- Outer cover of the battery hatch on a small survey boat. A plate under it carries the seal; this part takes the knobs and keeps off sun, spray and knocks.
- Datum: centre of the hatch, at the level of the knob washers' seats. x across, y forward, z up.
- Four M6 knobs at x ±107.5, y ±110; washers 18 mm across, knobs 24.
- Sealing plate, 3 mm thick: underside at z −5.5. It is 292 mm long, 196 wide at its ends and 229 wide for 116 mm each side of the middle.
- A vent, 17 mm across, stands up to z +3.5 at x 0, y +44.
- Raised deck coaming to cover: 240 × 298 mm, top at z −9.2. Deck around it at about z −15.
- Room: 171 mm forward of centre, 180 each side; top no higher than z +45, for a camera's view aft.
- Must close either way round.
- Each knob pulls about 55 N.
- Outdoors, wet, full sun. 150 a year.

This is a large, light cover in full sun, so I form it from ASA sheet. Forming stretches the sheet by about a fifth, so it starts 3 mm thick and leaves a wall of about 2.5 mm. At 150 a year a forming tool pays and an injection mould of this size doesn't.

A hollow tool shapes the outer face, and the skirt leans 4° so that the part leaves it. The rim is sawn off at z −13.5, just clear of the deck. There it measures about 292 × 336 mm and hangs down past the coaming all round.

The middle rises to z +33, with sloping sides that shed water. Toward both ends it drops to low aprons, where the knobs stand clear. The aprons are flat and lie at the level of the knobs' seats, so the 18 mm washers bear straight on them. The 2.5 mm wall lies directly on the sealing plate, so the knob clamps solid material. The holes are 6.6 mm.

Both ends have the same shape, so the hatch fits either way round.

Sheet can't fill a sharp corner in a hollow tool, and it thins most there. The edge above the skirt is nearly square, so it has a radius of 4 mm all round, and so have the upper edge and the foot of the raised middle. Seats sunk into sloping aprons would need 2.5 mm on their upper edges as well, but on the low side such a seat runs out to nothing and leaves no wall for a radius to follow. Flat aprons need no sunk seats.

CAD program (CadQuery, mm):

```python
"""Main hatch. The brief's datum lies at x 0, y 356, z 260 here."""

import math
import cadquery as cq

WALL = 2.5  # of the formed shells
HATCH_Y, HATCH_SIZE, HATCH_R, HATCH_RIM_Z, HATCH_TOP_Z = 356, (292, 336), 50, 246.5, 293
HUMP_SIZE, HUMP_R, HUMP_SLOPE = (176, 100), 20, 35  # size and corners at its flat top
EDGE_R = 4  # sheet can't fill a sharp corner in the hollow tool
KNOB_X, KNOB_Y, KNOB_Z = 107.5, 110, 260
CLEAR = {2: 2.4, 3: 3.4, 4: 4.5, 6: 6.6, 12: 12.3, 16: 16.3, 20: 20.3}


def set_in(radius, inset):
    """A radius on the free side of a formed wall, where tight corners fill a little."""
    return radius - (0.8 * inset if inset > 0 else inset)


def boss(size, radius, top, foot, slope, inset, edge=4):
    """A flat-topped rise of this size at its top, with sloping sides and a rounded edge."""
    rise = math.radians(slope)
    sections = []
    for z in (foot, top - inset):
        more = (top - z) / math.tan(rise) - inset / math.sin(rise)
        section = (
            cq.Sketch()
            .rect(size[0] + 2 * more, size[1] + 2 * more)
            .vertices()
            .fillet(radius + more)
        )
        sections.append(section.moved(cq.Location(cq.Vector(0, 0, z))))
    return (
        cq.Workplane("XY")
        .placeSketch(*sections)
        .loft(ruled=True)
        .faces(">Z")
        .edges()
        .fillet(set_in(edge, inset))
    )


def pair(x, *rest):
    return [(-x, *rest), (x, *rest)]


MAIN_KNOBS = [at for way in (-1, 1) for at in pair(KNOB_X, HATCH_Y + way * KNOB_Y)]


def hatch_body(inset=0.0):
    """A hump between two low, flat aprons, on which the knobs stand clear; all edges are rounded for the sheet."""
    cap = boss([v - 2 for v in HATCH_SIZE], HATCH_R - 1, KNOB_Z, 225, 86, inset, EDGE_R)
    hump = boss(HUMP_SIZE, HUMP_R, HATCH_TOP_Z, KNOB_Z - 5, HUMP_SLOPE, inset, EDGE_R)
    body = cap.translate((0, HATCH_Y, 0)).union(hump.translate((0, HATCH_Y, 0)))
    # the hump's foot, where it rises from the aprons
    apron = body.faces("|Z").faces(">Z[-2]").val()
    return body.newObject(apron.innerWires()[0].Edges()).fillet(EDGE_R + inset)


outer, inner = hatch_body(), hatch_body(WALL)
below_rim = (
    cq.Workplane("XY", origin=(0, HATCH_Y, HATCH_RIM_Z))
    .rect(HATCH_SIZE[0] + 100, HATCH_SIZE[1] + 100)
    .extrude(-50)
)
knob_holes = (
    cq.Workplane("XY", origin=(0, 0, KNOB_Z))
    .pushPoints(MAIN_KNOBS)
    .circle(CLEAR[6] / 2)
    .extrude(4, both=True)
)

result = outer.cut(inner).cut(below_rim).cut(knob_holes)
```
